Signal cables pass through a sheet steel shelf in grommets. Beside the grommets they need a fixed point, so that a pull on a cable does not reach its plug.

- Three places per cabinet, 180 pieces a year: two above the shelf, and one hanging below it from the same two screws as one of the upper pair.
- Datum: the midpoint between the two M4 screws, which are 12 mm apart across the cabinet. The shelf is 1.5 mm thick.
- Above the shelf, the grommet's centre is 42 mm in front of the screws and up to 8 mm to one side. Its flange is 56 mm across.
- The cables run square to the shelf, in bundles 9 to 12.2 mm thick, and are held by one cable tie 50 mm from the shelf.
- Gas fittings and gas lines stand nearby: stay within 15 mm to either side of the datum.
- Dry air, no moving parts.

The tie has to hold a bundle 50 mm off the shelf, close beside its grommet. An angle of 1.5 mm galvanised sheet does this with one bend, and the zinc makes painting unnecessary in dry air.

The upright's back is 12 mm in front of the screws. That brings the cables nearer to the grommet's centre and still leaves 2 mm to its flange. The upright is 58 mm tall and 24 mm wide. Two notches, 6 mm high and 6 mm deep, leave a waist of 12 mm at the height of the tie, so the tie cannot slide up or down.

The foot has two 4.5 mm holes, placed evenly about the middle. Turned over, the same bracket therefore fits the same screws from below, and one part serves all three places. The screw heads stay about 5 mm clear of the bend.

CAD program (CadQuery, mm):

```python
"""Tie bracket. The cables lie along its back, and their tie in its two notches"""

import cadquery as cq

SIDES = (-1, 1)
CLEAR = {3: 3.4, 4: 4.5, 5: 5.5, 6: 6.6, 16: 17.5}
TIE_BRACKET_W, TIE_BRACKET_H, TIE_BRACKET_T, TIE_BRACKET_FOOT, TIE_BRACKET_SCREWS = 24, 58, 1.5, (-12, 8), 12
TIE_NOTCH, TIE_NOTCH_Z = 6, 50

heel, toe = TIE_BRACKET_FOOT
bracket = (
    cq.Workplane("YZ")
    .polyline([
        (heel, TIE_BRACKET_H),
        (heel, 0),
        (toe, 0),
        (toe, TIE_BRACKET_T),
        (heel + TIE_BRACKET_T, TIE_BRACKET_T),
        (heel + TIE_BRACKET_T, TIE_BRACKET_H),
    ])
    .close()
    .extrude(TIE_BRACKET_W / 2, both=True)
    # the bend: outside radius 3 mm, then inside radius 1.5 mm
    .edges("|X and <Y and <Z")
    .fillet(2 * TIE_BRACKET_T)
    .edges(cq.selectors.NearestToPointSelector((0, heel + TIE_BRACKET_T, TIE_BRACKET_T)))
    .fillet(TIE_BRACKET_T)
)

screws = (
    cq.Workplane("XY")
    .pushPoints([(s * TIE_BRACKET_SCREWS / 2, 0) for s in SIDES])
    .circle(CLEAR[4] / 2)
    .extrude(TIE_BRACKET_T)
)
notches = (
    cq.Workplane("XZ")
    .pushPoints([(s * TIE_BRACKET_W / 2, TIE_NOTCH_Z) for s in SIDES])
    .slot2D(TIE_BRACKET_W - 2 * TIE_NOTCH, TIE_NOTCH)
    .extrude(-heel)
)

result = bracket.cut(screws).cut(notches)
```
